This cover closes the electronics end of a robot joint, keeps coolant out and gives off the drive's heat. People work beside it and touch it. Datum: z on the joint axis, x toward the side link.

- It sits on a Ø151 barrel whose rim is tilted 15°: at z = 61 on the axis, higher toward +x.
- A foam gasket on that rim is 3 mm thick and must be squeezed to 2 mm.
- Six posts with M3 threads end at z = 91, on a 132 mm circle, the first at 30°. Screw heads with sealing washers Ø6.35 × 1.2 must not stand proud.
- A board Ø130 has its upper face at z = 67.6.
- A heat-conducting bar, 8 mm along x by 40 mm along y, is bonded under the roof at x = −11.8, y = 35.9. It must be easy to place.
- IP67, 2,000 a year.

A thin shell with a tilted rim and sunk screws would be slow to mill. At 2,000 a year a pressure die pays, and A380 fills the 2 mm walls. It also conducts heat, which plastic would not.

The whole shape draws along the joint axis, so the die needs no slides. The wall leans 1.5°, and the six screw notches are open to the side and taper 3.5°.

The notch floors are 2 mm thick and rest on the posts. That fixes the cap's height, so the gasket ends at 2 mm however hard the screws are tightened. Four screw heads stay below the sloping roof. The two on its low side stand about 0.3 mm above its slope, a shortfall that lower heads would cure.

At the rim a bead 7 mm high thickens the edge. Its lip reaches 2 mm down over the barrel with 0.3 to 0.8 mm of play and shields the gasket from a direct jet. The gasket is closed-cell nitrile (NBR) foam. EPDM foam would swell in oil, and most coolants carry oil. Nitrile stands sunlight badly, but the lip shades it. The upper edge has a 6 mm radius for people's hands. The six notches cut through it and would leave sharp edges, so their edges in the roof and wall have a radius of 1 mm. The lip's outer lower edge has 0.5 mm, as the lip is only about 1.1 mm thick. The die parts just above that radius, so the flash there must be ground smooth. Inside, a rib 1.5 mm high frames the bar with 0.3 mm of play.

CAD program (FreeCAD, mm):

```python
"""Shoulder cap."""

import math
import FreeCAD as App
import Part
from FreeCAD import Vector

CLEARANCE = {3: 3.4, 4: 4.5, 5: 5.5}
RIM_SLANT = 15
TOP_SLANT = 3
CAP_WALL, CAP_DRAFT, BEAD_OUT, BEAD_HIGH, LIP_DROP, LIP_GAP = 2, 1.5, 1.7, 7, 2, 0.3
GASKET, GASKET_GAP = 3, 2  # closed-cell nitrile (NBR) foam, free and squeezed
NOTCH_EDGE, LIP_EDGE = 1, 0.5  # radii on the edges that a hand meets
PLATE_RIM = 6
BRIDGE_BAR = (8, 40)
NEST_WALL = 1.5
NEST_PLAY = 0.3


class Module:
    """The sizes of one size of joint module, and the levels along its axis that follow from them."""

    def __init__(self, **sizes):
        self.d, self.rim, self.top, self.mouth = sizes["d"], sizes["rim"], sizes["top"], sizes["mouth"]
        self.cap_r, self.cap_edge, self.notch = sizes["cap_r"], sizes["cap_edge"], sizes["notch"]
        self.cap_screws, self.cap_circle, self.cap_post = sizes["cap_screws"], sizes["cap_circle"], sizes["cap_post"]
        self.seal_wide, self.spline_wide, self.race_wide = sizes["seal_wide"], sizes["spline_wide"], sizes["race_wide"]
        self.hat_thick, self.bulkhead = sizes["hat_thick"], sizes["bulkhead"]
        self.stator_d, self.stack, self.coil_end = sizes["stator_d"], sizes["stack"], sizes["coil_end"]
        self.board_d, self.wire_way = sizes["board_d"], sizes["wire_way"]
        self.stage_back, self.stage_pitch = sizes["stage_back"], sizes["stage_pitch"]
        self.r = self.d / 2
        self.rim_top = self.rim + self.r * tan(RIM_SLANT)
        self.gear_face = -self.mouth + self.seal_wide
        self.race_face = self.gear_face + self.spline_wide
        self.hat_face = self.race_face + self.race_wide
        self.gear_seat = self.hat_face + self.hat_thick
        self.motor_floor = self.gear_seat + self.bulkhead
        self.stack_from = self.motor_floor + 1.5 + self.coil_end
        self.stack_to = self.stack_from + self.stack
        self.deck = self.stack_to + self.coil_end + 3
        self.post_foot = self.deck + PLATE_RIM
        self.cap_seat = self.post_foot + self.cap_post + CAP_WALL


def tan(angle):
    return math.tan(math.radians(angle))


def polar(r, angle, z=0):
    return Vector(r * math.cos(math.radians(angle)), r * math.sin(math.radians(angle)), z)


LARGE = Module(  # axes 1 and 2
    d=151, mouth=82, rim=61, top=100,
    cap_r=72.5, cap_edge=6, cap_screws=6, cap_circle=132, notch=5.5,
    bulkhead=6, wire_way=18,
    spline_wide=14, race_wide=24, hat_thick=3.5, seal_wide=7,
    stage_back=27, stage_pitch=13.5,
    stator_d=110, stack=32, coil_end=8,
    board_d=130, cap_post=60)


def above(z, angle, offset=0):
    """The space above the plane through (0, 0, z) that rises toward +x."""
    space = Part.makeBox(400, 400, 200, Vector(-200, -200, offset))
    space.rotate(Vector(0, 0, 0), Vector(0, 1, 0), -angle)
    space.translate(Vector(0, 0, z))
    return space


def tapered(r, z, to, angle):
    """A cone of radius r at z that narrows by angle on its way to the level to."""
    high = abs(to - z)
    return Part.makeCone(r, r - high * tan(angle), high, Vector(0, 0, z), Vector(0, 0, to - z))


def flat_faces(shape):
    """The plane faces, lowest first."""
    return sorted((f for f in shape.Faces if isinstance(f.Surface, Part.Plane)), key=lambda f: f.CenterOfMass.z)


def rounded(corners, r):
    """The outline at the distance r round a line (two corners) or a rectangle (four)."""
    turn = 360 / len(corners)
    edges = []
    for k, corner in enumerate(corners):
        start = 90 + turn * (k - 1)
        edges.append(Part.LineSegment(corners[k - 1] + polar(r, start), corner + polar(r, start)).toShape())
        edges.append(Part.Arc(corner + polar(r, start), corner + polar(r, start + turn / 2), corner + polar(r, start + turn)).toShape())
    return Part.Wire(edges)


def cap_angles(j):
    return [(180 + 360 * k) / j.cap_screws for k in range(j.cap_screws)]


def cap_notches(j, grow, z):
    """The screws' notches as solids that rise from z, open to the side."""
    middle, to = j.cap_circle / 2 + 6, j.top + 10
    wide = j.notch + grow + 0.7  # its round end stays clear of the roof's rounded edge
    foot = rounded([Vector(middle + 7, 0, z), Vector(middle - 7, 0, z)], wide - (to - z) * tan(3.5))
    head = rounded([Vector(middle + 7, 0, to), Vector(middle - 7, 0, to)], wide)
    notch = Part.makeLoft([foot, head], True, True)
    notch = notch.makeFillet(0.8 + grow / 2, [e for e in notch.Edges if e.CenterOfMass.z < z + 0.1])
    return [notch.rotated(Vector(0, 0, 0), Vector(0, 0, 1), angle) for angle in cap_angles(j)]


def cap_skin(j):
    low = j.rim - j.r
    bead = tapered(j.r + BEAD_OUT + j.r * tan(0.8), low, j.top, 0.8)
    bead = bead.cut(above(j.rim + BEAD_HIGH, RIM_SLANT))
    bead = bead.makeFillet(2.4, flat_faces(bead)[-1].Edges)

    skin = tapered(j.cap_r + (j.top - low) * tan(CAP_DRAFT), low, j.top + 10, CAP_DRAFT)
    skin = skin.cut(above(j.top, TOP_SLANT))
    skin = skin.makeFillet(j.cap_edge, flat_faces(skin)[-1].Edges)
    skin = skin.fuse(bead).removeSplitter()
    skin = skin.common(above(j.rim - LIP_DROP, RIM_SLANT))
    skin = skin.makeFillet(LIP_EDGE, flat_faces(skin)[0].Edges)
    skin = skin.cut(cap_notches(j, 0, j.cap_seat))
    roof = flat_faces(skin)[-1]
    # from a notch's round end in the roof, the fillet runs on along the smooth edge, down the wall and round the floor
    ends = [e for e in roof.Edges if math.hypot(e.CenterOfMass.x, e.CenterOfMass.y) < j.cap_circle / 2 - 1]
    return skin.makeFillet(NOTCH_EDGE, ends)


def roof_level(j):
    """The height of the cap's inside over the power stage."""
    return j.top - CAP_WALL + power_stage(j)[0] * tan(TOP_SLANT)


def bridge_nest(j):
    """A low rib in the cap's roof, round the heat bridge"""
    x, y = power_stage(j)
    tip, high = roof_level(j) - NEST_WALL, NEST_WALL + 1
    draft = high * tan(5)
    a, b = (size / 2 + NEST_PLAY for size in BRIDGE_BAR)

    def corners(z):
        return [Vector(x + a, y + b, z), Vector(x - a, y + b, z), Vector(x - a, y - b, z), Vector(x + a, y - b, z)]

    nest = Part.makeLoft([rounded(corners(tip), NEST_WALL), rounded(corners(tip + high), NEST_WALL + draft)], True, True)
    inside = Part.makeWedge(-a, 0, -b, draft - b, draft - a, a, high, b, b - draft, a - draft)
    inside.rotate(Vector(0, 0, 0), Vector(1, 0, 0), 90)
    inside.translate(Vector(x, y, tip))
    return nest.cut(inside)


def cap_room(j):
    """The inside of a cap, with the rebate for gasket and rim, and the screw holes"""
    low = j.rim - j.r
    rebate = tapered(j.r + LIP_GAP, j.rim_top + GASKET, low, -0.6)
    rebate = rebate.cut(above(j.rim, RIM_SLANT, GASKET_GAP))

    room = tapered(j.cap_r - CAP_WALL + (j.top - low) * tan(CAP_DRAFT), low, j.top + 10, CAP_DRAFT)
    room = room.cut(above(j.top - CAP_WALL, TOP_SLANT))
    room = room.makeFillet(j.cap_edge - CAP_WALL, flat_faces(room)[-1].Edges)
    room = room.cut(cap_notches(j, CAP_WALL, j.cap_seat - CAP_WALL))
    room = room.fuse(rebate)
    room = room.cut(bridge_nest(j))
    deep = CAP_WALL + 0.1
    holes = [Part.makeCone(CLEARANCE[3] / 2 + 0.15, CLEARANCE[3] / 2, deep, polar(j.cap_circle / 2, angle, j.cap_seat - deep))
             for angle in cap_angles(j)]
    return room.multiFuse(holes)


def board_notch(j):
    """Where the notch for the wires from the side port ends."""
    return min(j.board_d / 2 - 8, j.stator_d / 2 + 1)


def board_sockets(j):
    """Where the drive board's connector beside the power stage stands."""
    rim = j.board_d / 2 - j.wire_way * 0.7
    return {"J5": (11 + 0.7 * (j.wire_way - 12), rim - (j.wire_way - 12) / 2)}


def power_stage(j):
    """The middle of the row of six transistors."""
    x, y = board_sockets(j)["J5"]
    return x - j.stage_back, y - j.stage_pitch


j = LARGE

cap = cap_skin(j).cut(cap_room(j))

result = cap
Part.show(result)
```
